- Closes either end of a throw-away resin cartridge for good; 4,000 a year, and more for spares.
- Datum: the end of the cartridge's polypropylene tube, 75 mm outside and 69 mm inside. Its last 4 mm taper by 15° a side, to 72.9 mm.
- A porous disc, 72.3 x 3 mm, must lie across the tube's end and stay put during closing.
- A swivel elbow screws into the middle of the cap: G1/8, 6 mm of thread, 14 mm hexagon, own seal.
- A spring clip holds the tube, its top edge 8 mm from the tube's end. The upper cap rests on this edge and carries the cartridge.
- Room: 41 mm from the axis, and 30 mm beyond the tube's end without the elbow.
- Purified water at 1.5 bar, standing for days; proof pressure 4.5 bar.

A flat end is the first thought, but at 4.5 bar a clamped 3 mm disc of 69 mm diameter reaches 0.75 x 0.45 x (34.5/3)² = 45 MPa, too much for polypropylene. An elliptical dome 15 mm high brings a 3 mm crown to about 6 MPa, and the cap still ends at most 27.4 mm beyond the tube.

It is moulded, and spin-welded to the tube. The inner cone matches the tube's 15° taper; as the parts turn, the cap sinks 1.2 mm and about 0.3 mm a side melts. Four ribs on the dome let the welder drive it. The skirt reaches 8 mm down the tube before the weld, and 9.2 mm after it. Below the cone it keeps a small gap to trap the flash, and its edge rests on the clip.

The disc presses into a pocket against a ledge, so it stays in place until the tube's end traps it. A 17 mm boss gives the G1/8 port 8 mm of depth and 3.6 mm of wall.

The model, in CadQuery:

```python
"""Large cap. An elliptical head with a G1/8 port. The spin welder drives it by four ribs; 0.3 a side melts off the taper, and the skirt's gap traps the flash."""

from math import radians, tan
import cadquery as cq

PORT = 9.73
RESIN_D = 75
SHELL_T = 3
WELD_TAPER, WELD_L, WELD_TRAVEL = tan(radians(15)), 4, 1.2  # the cap is drawn as its taper first touches the tube's, with the tube's end at z = 0; the spin weld closes them up by WELD_TRAVEL
CAP_SKIRT = 8
CAP_T = 3
CAP_BOSS = 17
CAP_PORT = 8
DOME = 0.2
DISC_ROOM = WELD_TRAVEL + 3.2


def cap_height(d):
    return DISC_ROOM + DOME * d + CAP_PORT


d = RESIN_D

pocket, inside, outside, rise, top = d / 2 - WELD_TAPER * (WELD_L + WELD_TRAVEL), d / 2 - SHELL_T, d / 2 + 2.3, DOME * d, cap_height(d)
room = (
    cq.Workplane("XZ")
    .moveTo(0, -CAP_SKIRT)
    .lineTo(d / 2 + 0.5, -CAP_SKIRT)
    .lineTo(d / 2 + 1.5 * WELD_TAPER, -WELD_L - 1.5)
    .lineTo(pocket, WELD_TRAVEL)
    .lineTo(pocket - 0.04, DISC_ROOM)
    .lineTo(inside, DISC_ROOM)
    .ellipseArc(inside, rise, 0, 90)
    .close()
    .revolve(360, (0, 0, 0), (0, 1, 0))
)
rib = (
    cq.Workplane("XY", origin=(0, 0, DISC_ROOM))
    .rect(0.7 * d, 2.2)
    .extrude(rise + CAP_T + 1, taper=1)
)
ribs = rib.rotate((0, 0, 0), (0, 0, 1), 45).union(rib.rotate((0, 0, 0), (0, 0, 1), 135))
boss = (
    cq.Workplane("XZ")
    .polyline([(0, DISC_ROOM), (CAP_BOSS / 2 + 0.4, DISC_ROOM), (CAP_BOSS / 2, top), (0, top)])
    .close()
    .revolve(360, (0, 0, 0), (0, 1, 0))
)
cap = (
    cq.Workplane("XZ")
    .moveTo(0, -CAP_SKIRT)
    .lineTo(outside + 0.2, -CAP_SKIRT)
    .lineTo(outside, DISC_ROOM)
    .ellipseArc(outside, rise + CAP_T, 0, 90)
    .close()
    .revolve(360, (0, 0, 0), (0, 1, 0))
    .union(boss)
    .union(ribs)
    .cut(room)
    .faces(">Z")
    .workplane(origin=(0, 0, top))
    .hole(PORT)
)

result = cap
```
